In our adjustable pipette a hollow stainless screw, M6 x 0.5, sets the volume by moving up and down. This part is the fixed nut it runs in, and both ends of the screw's range stop against it.

Take the shoulder in the frame as zero.

- **Frame, glass-filled PPS:** the seat lies below the shoulder. It is 10.9 mm in diameter there and 11.0 mm at 5 mm below. Over the 2 mm next to the shoulder it has two flats 9.6 mm apart. A 7.5 mm hole leads on upward.
- **Screw head:** 7 mm across. It comes down through that hole and must stop level with the shoulder.
- **Stop ring on the screw:** 7.5 mm across. At 300 µL its top is 5.25 mm below the shoulder, and it must stop after another 0.25 mm.

A spring pushes the screw upward with 7.7 N at rest. The thread gets no service, and goes through steam at 121 °C. Quantity: 4,000 a year.

Two stop faces and a fine thread decide this nut. The upper face lies on the frame's shoulder and the lower one must be 5.25 - 0.25 = 5 mm below it, so the nut is 5 mm long. That gives ten turns of thread.

PEEK runs on the stainless screw without regreasing and keeps its shape at 121 °C. The nut is turned, with seat, thread and stop face cut in one chucking, so the face is square to the thread and the ring lands on it all round.

The outside is 11 mm, up to 0.1 mm more than the tapered seat, and is pressed in from below. The 7.7 N pushes the nut against its shoulder, not out of its press, and also takes up the play in the thread. But the press closes the bore too, by up to 0.1 mm near the top, and a thread cut to the plain M6 size, with perhaps only 0.02 mm of play, could bind on the screw there. So the thread is cut 0.1 mm larger in diameter before the nut is pressed in. At the lower end, where the seat hardly squeezes, this takes 0.05 mm a side from a thread engagement of about 0.27 mm, and 0.22 mm is left.

A press alone could slip when someone forces the dial against a stop. Two flats 9.6 mm apart, milled over the top 2 mm, key the nut in the frame. They still leave 1.75 mm of wall outside the thread. A 0.3 mm chamfer leads it in.

CAD program (CadQuery, mm):

```python
"""Volume nut. X points up: the lower stop face is at x = 0, the frame's shoulder at x = 5."""

import cadquery as cq

LEAD = 0.5
VOLUME_THREAD = (6, LEAD)
THREAD_EASE = 0.1  # the thread is cut this much larger in diameter, as the press closes it
VOLUME_NUT_D = 11
VOLUME_NUT_L = 5
VOLUME_NUT_FLATS = 9.6
FLATS_L = 2


def bush(outside, bore, length):
    return cq.Workplane("YZ").circle(outside / 2).circle(bore / 2).extrude(length)


def flats(af, x0, x1):
    return (
        cq.Workplane("XZ")
        .pushPoints([((x0 + x1) / 2, side * (af / 2 + 1)) for side in (1, -1)])
        .rect(x1 - x0, 2)
        .extrude(af / 2, both=True)
    )


nut = (
    bush(VOLUME_NUT_D, VOLUME_THREAD[0] + THREAD_EASE, VOLUME_NUT_L)
    .edges(cq.selectors.RadiusNthSelector(-1))
    .chamfer(0.3)
    .cut(flats(VOLUME_NUT_FLATS, VOLUME_NUT_L - FLATS_L, VOLUME_NUT_L))
)

result = nut
```
